- Keeps a servo's control board from rattling, by pressing it up against four fixed lugs.
- Datum: the board's underside, z = 0.
- Below the board, the moulded base has two parallel ribs, each 1 mm wide and 12 mm long, 3.6 mm over their outsides. Their tops are at z = -1.05 when the case is closed.
- The pad goes onto the ribs before the base is fitted, and the base is then fitted to the upturned servo. The pad must stay put while the base is handled upside down.
- Loads: car vibration and a 1 m drop in the carton. The inside is normally dry.
- 50,000 a year.

The gap of 1.05 mm varies with several mouldings, so the filler must be soft over a wide range. A hard block would either rattle or bend the board. Foam 1.5 mm thick is squeezed by 0.45 mm, or 30%. It still presses if the gap grows by a few tenths.

The outline is 3.6 x 12 mm, which covers both ribs and no more, so the rest of the board's underside stays free for components and solder. The corners have a 0.5 mm radius.

Self-adhesive sheet, die-cut, gives the finished piece in one stroke. The adhesive holds it on the ribs while the base is turned and brought up to the board.

The part in build123d (millimetres):

```python
"""Board pad, drawn unsqueezed. Its adhesive face is on z = 0 here, which is the ribs' tops, 1.05 below the board's underside."""

import math
from build123d import *

PAD_L = 3.6
PAD_W = 12
PAD_T = 1.5


def slope(degrees):
    return math.tan(math.radians(degrees))


def drawn(sketch, z0, z1, draft=0):
    """The sketch drawn out from z0 up or down to z1, narrowing by the draft."""
    if draft < 0:
        with BuildSketch() as wide:
            offset(sketch, abs(z1 - z0) * slope(-draft))
        return drawn(wide.sketch, z1, z0, -draft)
    with BuildPart() as body:
        with BuildSketch(Plane.XY.offset(z0)):
            add(sketch)
        extrude(amount=abs(z1 - z0), taper=draft)
        if z1 < z0:
            mirror(about=Plane.XY.offset(z0), mode=Mode.REPLACE)
    return body.part


def rounded(length, width, radius, at=(0, 0)):
    with BuildSketch() as outline:
        with Locations(tuple(at)):
            RectangleRounded(length, width, radius)
    return outline.sketch


result = drawn(rounded(PAD_L, PAD_W, 0.5), 0, PAD_T)
```
